- Closes each end of a roller brush's tube and couples it to a stub shaft that can be withdrawn when the brush is changed. Two per machine, 600 a year.
- Datum: end face of the tube.
- Tube: stainless, 30 mm outside, 27 mm bore, with one 5.5 mm cross hole 26 mm from its end.
- The hub's outer face stands 3 mm outside the datum.
- Stub shaft: ends in a tongue 10 mm thick and 14.6 mm across its rounded ends, entering up to 6.5 mm. An M6 screw through the shaft, tightened to 8 N·m, reaches 20 mm in from the hub's outer face.
- Torque: 1.8 N·m continuous, 4.5 N·m peak, at 600 rpm.
- Constantly wet.

The hub stays in the tube for good, while the shaft must come out, so the two joints differ.

The part is turned from aluminium 6061-T6 bar. A plug 26.8 mm across and 32 mm long is bonded into the tube. At 4.5 N·m the bond sees 336 N over 2,690 mm², only 0.12 MPa. An M5 thread behind the tube's cross hole takes a screw that keys the joint as well. A 34 mm flange, 3 mm thick, stops against the tube's end.

For the tongue I mill a pocket 14.7 × 10.1 mm, 7 mm deep: 0.1 mm of play, and the tongue never touches the floor. An M6 thread 15 mm deep follows on the axis and gives the screw 13 mm of hold, over two diameters.

The plug's length comes from these holes in a row. The M6 drill ends 22 mm inside the tube and the cross thread begins at 23.5 mm. The hub is anodised, with its fits masked.

CAD program (CadQuery, mm):

```python
"""Brush hub."""

import cadquery as cq

EDGE = 0.5  # lead-in chamfers
PITCH = {3: 0.5, 4: 0.7, 5: 0.8, 6: 1, 8: 1.25}
CORE_D, CORE_L = 30, 1090
CORE_WALL = 1.5
HUB_D, HUB_FLANGE, HUB_PLUG = 34, 3, 32
HUB_SPIGOT = CORE_D - 2 * CORE_WALL - 0.2
BRUSH_SCREW_X, BRUSH_SCREW_TAP = 519, 12  # cross screws that key the bonded hubs to the core
TONGUE_W = 10
TONGUE_SPAN = 14.6
TONGUE_PLAY = 0.1
POCKET_DEPTH = 7
DRAW_TAP = 15


def tapped(plane, d, depth):
    """A blind tapped hole going down from the plane, with its tap drill running on."""
    pitch = PITCH[d]
    drill = cq.Workplane(plane).circle(round(d - pitch, 1) / 2).extrude(-depth - 3 * pitch)
    return cq.Workplane(plane).circle(d / 2).extrude(-depth).union(drill)


floor = HUB_FLANGE - POCKET_DEPTH
draw_screw = cq.Plane(origin=(0, 0, floor), xDir=(1, 0, 0), normal=(0, 0, 1))
cross_screw = cq.Plane(
    origin=(-HUB_SPIGOT / 2, 0, BRUSH_SCREW_X - CORE_L / 2), xDir=(0, 1, 0), normal=(-1, 0, 0)
)

hub = (
    cq.Workplane("XY")
    .circle(HUB_D / 2)
    .extrude(HUB_FLANGE)
    .union(cq.Workplane("XY").circle(HUB_SPIGOT / 2).extrude(-HUB_PLUG))
    .faces(">Z or <Z")
    .edges()
    .chamfer(EDGE)
)
pocket = (
    cq.Workplane("XY", origin=(0, 0, floor))
    .slot2D(TONGUE_SPAN + TONGUE_PLAY, TONGUE_W + TONGUE_PLAY)
    .extrude(POCKET_DEPTH)
)

result = (
    hub.cut(pocket)
    .cut(tapped(draw_screw, 6, DRAW_TAP))
    .cut(tapped(cross_screw, 5, BRUSH_SCREW_TAP))
)
```
